This white trim surrounds the start button on a toy robot's belly. It also backs a light column above and fills a recess below. Positions are (across, up) from the button's axis; heights are from the flat belly face.

- Button: 14 mm across, with a 17 mm flange whose front lies at height 5 mm. It moves in by 0.8 mm and must not fall out.
- Belly wall: 1.8 mm thick, with 2.5 mm holes at (±9.5, 28).
- Column: an LED, 3 mm across, stands out 2.4 mm at (0, 24). The column's 2.4 mm peg is at (0, 15).
- Moulded hoses leave a gap 10.8 mm wide at 10 mm up and 28.8 mm wide at 31.6 mm. The cab begins at 32 mm.
- Recess: corners (±5.2, −23.2), (±8.5, −10.6). The face round it slopes from height 10.5 mm at −25 to 4 mm at −10.
- Side pipes leave a 25.2 mm circle free.
- 60,000 a year.

Three decorations share one moulding, so they line up with each other and go on in one move. It is ABS, drawn straight off the belly.

The ring is 25 mm across and 9.5 mm high. Its 14.4 mm bore guides the button with 0.2 mm of play a side. A shelf at height 5 mm catches the flange, so the button is trapped once the trim is on. Behind the shelf the ring is hollow, which gives the flange room to move in.

Above the ring runs a plate 1.3 mm thick, which widens between the hoses. It has a 3.4 mm hole for the LED and a 2.5 mm hole for the column's peg.

The ladder below follows the sloping face, 0.2 mm under it. It is cored from behind to leave a 1.7 mm front, because a solid block would sink.

Two 2.4 mm pegs locate the trim in the belly wall, where it is cemented. Six studs on the ring look like bolts.

The model, in OpenSCAD:

```openscad
/* Belly trim, drawn in its place on the robot, which faces -y with z up.
The button's axis lies at x = 0, z = 183, and the flat belly face at y = -29. */

$fn = 96;
eps = 0.01;

WALL = 1.8;
DRAFT = 1.5;
PLAY = 0.2;  // between moulded faces that run on each other
LINE_W = 0.7;  // panel lines
LINE_DEPTH = 0.4;
LED_HOLE = 3.1;  // takes a 3 mm (T-1) LED

BELLY_Y = 29;
LADDER_FOOT = [0, 158, 39.5];  // a point of the ladder's face: x, z and height toward the front
LADDER_TILT = atan(6.5 / 15);
BUTTON_Z = 183;
BUTTON_D = 14;
RING_D = 25;
LADDER = both([[5, 160], [8.3, 172.4], [6, 175]]);
V_PLATE = both([[4, 193], [14.3, 214.6]]);
COLUMN_Z = [195.5, 214.6];
TRIM_PEGS = [[-9.5, 211], [9.5, 211]];
PEG_D = 2.4;
COLUMN_LED = [0, 207];
RING_H = 9.5;
PLATE_T = 1.3;
BUTTON_FLANGE = 5;

function unit(v) = v / norm(v);
function left(v) = [-v.y, v.x];
function reversed(list) = [for (i = [len(list) - 1 : -1 : 0]) list[i]];

// A symmetric outline from its right half.
function both(half) = concat(half, [for (p = reversed(half)) [-p.x, p.y]]);

// The outline, counterclockwise, with every side moved inward.
function inset(outline, by) = let (n = len(outline)) [
    for (k = [0 : n - 1])
        let (
            p = outline[k],
            a = unit(p - outline[(k + n - 1) % n]),
            b = unit(outline[(k + 1) % n] - p)
        )
        p + left(a + b) * by / (1 + a * b)
];

// The arc that rounds corner p on the way from one point to the next.
function bend(from, p, to, r, steps = 16) =
    let (
        a = unit(p - from),
        b = unit(to - p),
        angle = atan2(cross(a, b), a * b),
        centre = p - a * r * tan(angle / 2) + left(a) * r,
        first = atan2(a.y, a.x) - 90
    )
    [for (i = [0 : steps]) let (t = first + angle * i / steps) centre + r * [cos(t), sin(t)]];

// The outline of a line of that width.
function stroke(line, width = LINE_W) =
    let (
        n = len(line),
        ways = [for (k = [0 : n - 2]) unit(line[k + 1] - line[k])],
        sides = [
            for (k = [0 : n - 1])
                let (a = ways[max(k - 1, 0)], b = ways[min(k, n - 2)])
                left(a + b) * width / 2 / (1 + a * b)
        ]
    )
    concat(
        [for (k = [0 : n - 1]) line[k] - sides[k]],
        [for (k = [n - 1 : -1 : 0]) line[k] + sides[k]]
    );

function level(outline, height) = [for (p = outline) [p.x, p.y, height]];

// The outline projected onto the ladder's face, or onto a parallel of it.
function on_ladder(outline, lift) = [
    for (p = outline)
        [p.x, p.y, LADDER_FOOT.z - (p.y - LADDER_FOOT.y) * tan(LADDER_TILT) + lift / cos(LADDER_TILT)]
];

// The solid between two outlines with the same number of corners.
module loft(low, high) {
    n = len(low);
    polyhedron(
        points = concat(low, high),
        faces = concat(
            [[for (k = [0 : n - 1]) k]],
            [[for (k = [n - 1 : -1 : 0]) n + k]],
            [for (k = [0 : n - 1]) [k, n + k, n + (k + 1) % n, (k + 1) % n]]
        ),
        convexity = 4
    );
}

// The outline extruded from height a to height b, narrowing by the draft.
module pad(outline, a, b) {
    loft(level(outline, a), level(inset(outline, (b - a) * tan(DRAFT)), b));
}

// A round pad; lead chamfers its far end.
module peg(d, length, draft = 0, lead = 0) {
    tip = d / 2 - length * tan(draft);
    rotate_extrude()
        polygon([[0, 0], [d / 2, 0], [tip, length - lead], [tip - lead, length], [0, length]]);
}

// What lies behind the ladder's face, moved by lift.
module behind_ladder(lift) {
    intersection() {
        children();
        translate(LADDER_FOOT)
            rotate([-LADDER_TILT, 0, 0])
                translate([-20, -10, lift - 30])
                    cube([40, 40, 30]);
    }
}

// The tool for a panel line on the ladder.
module score(line) {
    outline = stroke(line);
    loft(on_ladder(inset(outline, 0.15), -0.2 - LINE_DEPTH), on_ladder(outline, 0));
}

module ring() {
    r = RING_D / 2;
    foot = [r, 0];
    shoulder = [r - 0.3, 4];
    rim = [9, RING_H];
    top = [0, RING_H];
    translate([0, BUTTON_Z, BELLY_Y])
        rotate_extrude()
            polygon(concat(
                [[0, 0], foot],
                bend(foot, shoulder, rim, 6),
                bend(shoulder, rim, top, 1),
                [top]
            ));
}

module button_space() {
    r = RING_D / 2;
    bore = BUTTON_D / 2 + PLAY;
    translate([0, BUTTON_Z, BELLY_Y])
        rotate_extrude()
            polygon([
                [0, -1], [r - 1.7, -1], [r - 2, 3], [9, BUTTON_FLANGE],
                [bore, BUTTON_FLANGE], [bore + 0.1, 11], [0, 11]
            ]);
}

module raised_line() {
    outline = stroke([[5, 197.5], [11, 209.5], [11, 214]], 1.2);
    face = BELLY_Y + PLATE_T;
    loft(level(outline, face - 0.2), level(inset(outline, 0.25), face + 0.6));
}

// The button's ring, with the plate behind the column above it and the ladder below.
module belly_trim() {
    difference() {
        union() {
            ring();
            pad(V_PLATE, BELLY_Y, BELLY_Y + PLATE_T);
            raised_line();
            mirror([1, 0, 0]) raised_line();
            behind_ladder(-0.2) pad(LADDER, BELLY_Y, 42);
        }
        for (p = [[4.6, 162.4], [5.2, 164.8], [5.9, 167.2], [6.5, 169.6]])
            score([[-p.x, p.y], p]);
        behind_ladder(-1.9)
            pad(both([[3.7, 161.6], [6, 169.8]]), BELLY_Y - 1, 42);
        button_space();
        translate([COLUMN_LED.x, COLUMN_LED.y, 28])
            cylinder(d = LED_HOLE + 0.3, h = 4);
        translate([0, COLUMN_Z[0] + 2.5, 28])
            cylinder(d = PEG_D + 0.1, h = 4);
    }
    for (a = [30 : 60 : 330])
        translate([10 * cos(a), BUTTON_Z + 10 * sin(a), BELLY_Y + 5.5])
            peg(2.2, 3.1, 4, 0.4);
    for (at = TRIM_PEGS)
        translate([at.x, at.y, BELLY_Y + 0.2])
            mirror([0, 0, 1])
                peg(PEG_D, WALL + 0.2, 0, 0.3);
}

rotate([90, 0, 0]) belly_trim();
```
